The battery bay of a rescue buoy is closed by a round metal lid, 194 mm across, in a recess of the moulded plastic hull. Give us the seal between them.

All sizes are from the lid's centre. The recess floor is flat from a radius of 77.5 mm, where the opening's chamfer ends, to 95.4 mm, where the corner begins to curve up. Eight screws stand on a radius of 89 mm, evenly spaced, in blind steel inserts moulded flush into the floor. Each screw runs through a loose steel sleeve, 7 mm across and 3 mm high, which sets the gap under the lid.

The hull's floor may be wavy by a few tenths of a millimetre. The bay must stay dry under 1 m of sea water. The lid comes off whenever the battery is changed, and the sleeves must not fall into the bay. 400 a year.

A wavy floor and a fixed 3 mm gap want a thick, soft ring. I use closed-cell EPDM sponge 5 mm thick: it is squeezed by 40 %, follows the waves, takes up hardly any water and recovers when the lid comes off.

The ring fills the flat land, from 155 mm inside diameter to 190 mm outside, and stays just clear of the curved corner. The screws stand toward the outside, so an unbroken band 8.1 mm wide remains between their holes and the bay. Water that creeps down a screw is still outside the seal.

The eight holes are 6.8 mm, a little under the sleeves, which therefore stay stuck in the sponge when the lid is lifted. A steel-rule die cuts ring and holes together.

CAD program (CadQuery, mm):

```python
"""Hatch gasket."""

import cadquery as cq

SEAT_R = 2.5
OPENING_CHAMFER = 2.5
GASKET_T = 5
STOP_D, STOP_GRIP = (4.3, 7), 0.2  # at each screw a sleeve as high as the gap sticks in the sponge, and stands on the insert
HATCH_D = 194
HATCH_SCREW_R, HATCH_SCREWS, OPENING_D = 89, 8, 150

gasket = (
    cq.Workplane("XY")
    .circle(HATCH_D / 2 - SEAT_R + 0.5)
    .circle(OPENING_D / 2 + OPENING_CHAMFER)
    .polarArray(HATCH_SCREW_R, 0, 360, HATCH_SCREWS)
    .circle((STOP_D[1] - STOP_GRIP) / 2)
    .extrude(GASKET_T)
)

result = gasket
```
